Closing the oil tank of a hydraulic chair column, the head also guides the lift ram and carries the swivel brake. Sizes in mm; x points from the tank's axis toward the pedal, z up from the head's underside.

- Tank 80/76, rim z 9, O-ring 72 × 2.5
- Ram 26, x −13; sleeve 32 ends at z 8.8; seal 26 × 2.5, wiper 26 × 34 × 4
- Push rod 14, x 21; an O-ring 12 × 2 on the plunger shuts its bore from below
- Two links from the pedal, y ±7.2 to ±11.2, pinned to the push rod at z 59; they sink to z 32 over its boss and pass the plate's edge at x 40.5
- M8 tie bolts, y ±30, washers at z 17, O-rings 8 × 1.5; filler M10 × 1 at (15, 24)
- Brake pad 16, z 73, pushed along x onto the ram with 9.5 kN
- Brake lever 46 wide, x 7–18, tail at z 21, on M6 screws at y ±15.5, z 79, 4 kN each
- Cover rests at z 93, M4 screw at (11, −9)

Seat moment 196 Nm. Yearly need: 10,000.

Cast iron suits a thick guide that a polished ram slides in. It is sand-cast with the guide upwards and 1° of draft. The spigot, seal seats and guide bores are then cut from below in one set-up, which keeps the ram true to the tank and its sleeve.

The guide runs from z 12 to z 89, because the seat's moment is shared over its length. A 12 mm wide groove near its middle holds grease between seal and wiper.

Beyond x 5 the guide is cut away as a window for brake lever and push rod. The pad's bore and both M6 threads start from this flat face, so the brake's force closes within the head. A 16 mm trough clears the lever's tail, and a 5 mm lug above the window takes the cover's screw.

A 2 mm cone at the mouth of the push rod's bore gives the plunger's O-ring its seat.

The part in OpenSCAD (millimetres):

```openscad
// Head.

$fn = 96;

RAM_X = -13;
PUMP_X = 21;
FILLER_AT = [15, 24];
TIES = [[0, -30], [0, 30]];
SHROUD_TOP = 324;
WALL = 2.5;
SCREW_AT = [11, -9];
SEAT_RIB = 1.5;
TANK_D = 80;
SPIGOT_D = 75.8;
SPIGOT_L = 9;
HEAD_Z = 227;
PLATE_TOP = 19;
GUIDE_D = 43;
BOSS_END = 33.5;
BOSS_W = 14;
BOSS_TOP = 30.5;
DRAFT = 1;
SPOT_Z = 17;
TIE_SPOT_D = 16.5;
FILLER_SPOT_D = 15;
TIE_HOLE = 8.4;
LUG_END = 17;
LUG_T = 5;
WINDOW_X = 5;
TROUGH_D = 16;
TROUGH_Z = 27.5;
SCREW_DEPTH = 8.5;
TANK_GROOVE = [72, 3.15];
RAM_GROOVE = [30.2, 3.15];
TIE_GROOVE = [10.4, 2];
GREASE_GROOVE = [29, 12];
GREASE_Z = 54;
WIPER_D = 34;
WIPER_T = 4;
VENT_CONE = 2;
RAM_D = 26;
SLEEVE_END_D = 32;
ROD_D = 14;
PAD_D = 16;
PAD_Z = 300;
ADJUSTER_Y = 15.5;
ADJUSTER_Z = 306;
ADJUSTER_DEPTH = 10;
HEAD_H = SHROUD_TOP - WALL - SEAT_RIB - HEAD_Z;

PEAR_R = 8; // rounding of the pear's corners
FOOT_R = 3; // fillet between tower and plate
FOOT_STEPS = 16;
eps = 0.01;

// A cylinder from start to end along z.
module rod(d, start, end, at = [0, 0]) {
    translate([at[0], at[1], start]) cylinder(d = d, h = end - start);
}

// A cylinder from start to end along x, at [y, z].
module rod_x(d, start, end, at) {
    translate([start, at[0], at[1]]) rotate([0, 90, 0]) cylinder(d = d, h = end - start);
}

// One layer of the pear, rooted in the plate; low and high are [outset, z].
module pear_layer(low, high) {
    flank = atan2((GUIDE_D - BOSS_W) / 2, BOSS_END - WINDOW_X);
    shoulder = [WINDOW_X - PEAR_R * tan(flank / 2), GUIDE_D / 2 - PEAR_R];
    nose = [BOSS_END - PEAR_R, BOSS_W / 2 - PEAR_R * tan(45 - flank / 2)];
    corners = [
        [RAM_X, 0, GUIDE_D / 2],
        [shoulder[0], -shoulder[1], PEAR_R],
        [shoulder[0], shoulder[1], PEAR_R],
        [nose[0], -nose[1], PEAR_R],
        [nose[0], nose[1], PEAR_R]
    ];
    root = PLATE_TOP - 1;
    hull()
        for (c = corners)
            translate([c[0], c[1], 0])
                rotate_extrude()
                    polygon([
                        [0, root],
                        [c[2] + low[0], root],
                        [c[2] + low[0], low[1]],
                        [c[2] + high[0], high[1]],
                        [0, high[1]]
                    ]);
}

// The head as cast, from its plate up: a pear-shaped guide for ram and push rod, stepped back above the push rod's boss.
module head_tower() {
    // the foot of the tower lies wholly inside the plate's rim
    foot_x = FOOT_R * tan(45 - DRAFT / 2);
    side = [
        for (i = [0 : FOOT_STEPS])
            let (a = 270 - i * (90 - DRAFT) / FOOT_STEPS)
                [foot_x + FOOT_R * cos(a), PLATE_TOP + FOOT_R + FOOT_R * sin(a)],
        [-(HEAD_H - PLATE_TOP) * tan(DRAFT), HEAD_H]
    ];
    difference() {
        union()
            for (i = [0 : len(side) - 2])
                pear_layer(side[i], side[i + 1]);
        // step
        rotate([90, 0, 0])
            linear_extrude(2 * GUIDE_D, center = true)
                polygon([
                    [LUG_END + 1.2, BOSS_TOP],
                    [TANK_D, BOSS_TOP],
                    [TANK_D, HEAD_H + eps],
                    [LUG_END, HEAD_H + eps],
                    [LUG_END, HEAD_H]
                ]);
    }
}

// Plate and spigot, with the groove for the tank's seal.
module plate() {
    groove_z = SPIGOT_L / 2 - TANK_GROOVE[1] / 2;
    rotate_extrude($fn = 192)
        polygon([
            [0, 0],
            [SPIGOT_D / 2 - 1, 0],
            [SPIGOT_D / 2, 1],
            [SPIGOT_D / 2, groove_z],
            [TANK_GROOVE[0] / 2, groove_z],
            [TANK_GROOVE[0] / 2, groove_z + TANK_GROOVE[1]],
            [SPIGOT_D / 2, groove_z + TANK_GROOVE[1]],
            [SPIGOT_D / 2, SPIGOT_L],
            [TANK_D / 2, SPIGOT_L],
            [TANK_D / 2, PLATE_TOP],
            [0, PLATE_TOP]
        ]);
}

module ram_bore() {
    at = [RAM_X, 0];
    rod(RAM_D, -eps, HEAD_H + eps, at);
    rod(SLEEVE_END_D, -eps, SPIGOT_L, at);
    rod(RAM_GROOVE[0], -eps, SPIGOT_L + RAM_GROOVE[1], at);
    // packed with grease for the guide, between ram seal and wiper
    rod(GREASE_GROOVE[0], GREASE_Z - GREASE_GROOVE[1] / 2, GREASE_Z + GREASE_GROOVE[1] / 2, at);
    rod(WIPER_D, HEAD_H - WIPER_T, HEAD_H + eps, at);
}

// window for the brake lever, push rod and links
module window() {
    translate([WINDOW_X, -TANK_D / 2, BOSS_TOP])
        cube([TANK_D, TANK_D, HEAD_H - LUG_T - BOSS_TOP]);
    // room for the brake lever's tail
    translate([WINDOW_X + TROUGH_D / 2, 0, TROUGH_Z])
        rotate([90, 0, 0])
            cylinder(d = TROUGH_D, h = 2 * TANK_D, center = true);
}

module push_rod_bore() {
    rod(ROD_D, -eps, BOSS_TOP + eps, [PUMP_X, 0]);
    translate([PUMP_X, 0, -eps])
        cylinder(r1 = ROD_D / 2 + VENT_CONE + eps, r2 = ROD_D / 2 - eps, h = VENT_CONE + 2 * eps);
}

module pad_and_adjusters() {
    rod_x(PAD_D, RAM_X, WINDOW_X + eps, [0, PAD_Z - HEAD_Z]);
    for (y = [-ADJUSTER_Y, ADJUSTER_Y]) {
        rod_x(6, WINDOW_X - ADJUSTER_DEPTH, WINDOW_X + eps, [y, ADJUSTER_Z - HEAD_Z]);
        rod_x(5, WINDOW_X - ADJUSTER_DEPTH - 2, WINDOW_X + eps, [y, ADJUSTER_Z - HEAD_Z]);
    }
}

// A hole through the plate with a spot face on top.
module spotted_hole(at, d, spot_d) {
    rod(d, -eps, PLATE_TOP + eps, at);
    rod(spot_d, SPOT_Z, BOSS_TOP + eps, at);
}

module plate_holes() {
    for (at = TIES) {
        spotted_hole(at, TIE_HOLE, TIE_SPOT_D);
        rod(TIE_GROOVE[0], SPOT_Z - TIE_GROOVE[1], SPOT_Z + eps, at);
    }
    spotted_hole(FILLER_AT, 10, FILLER_SPOT_D);
}

module screw_hole() {
    rod(4, HEAD_H - SCREW_DEPTH, HEAD_H + eps, SCREW_AT);
    rod(3.3, HEAD_H - SCREW_DEPTH - 1.5, HEAD_H + eps, SCREW_AT);
}

module head() {
    difference() {
        union() {
            head_tower();
            plate();
        }
        ram_bore();
        window();
        push_rod_bore();
        pad_and_adjusters();
        plate_holes();
        screw_hole();
    }
}

head();
```
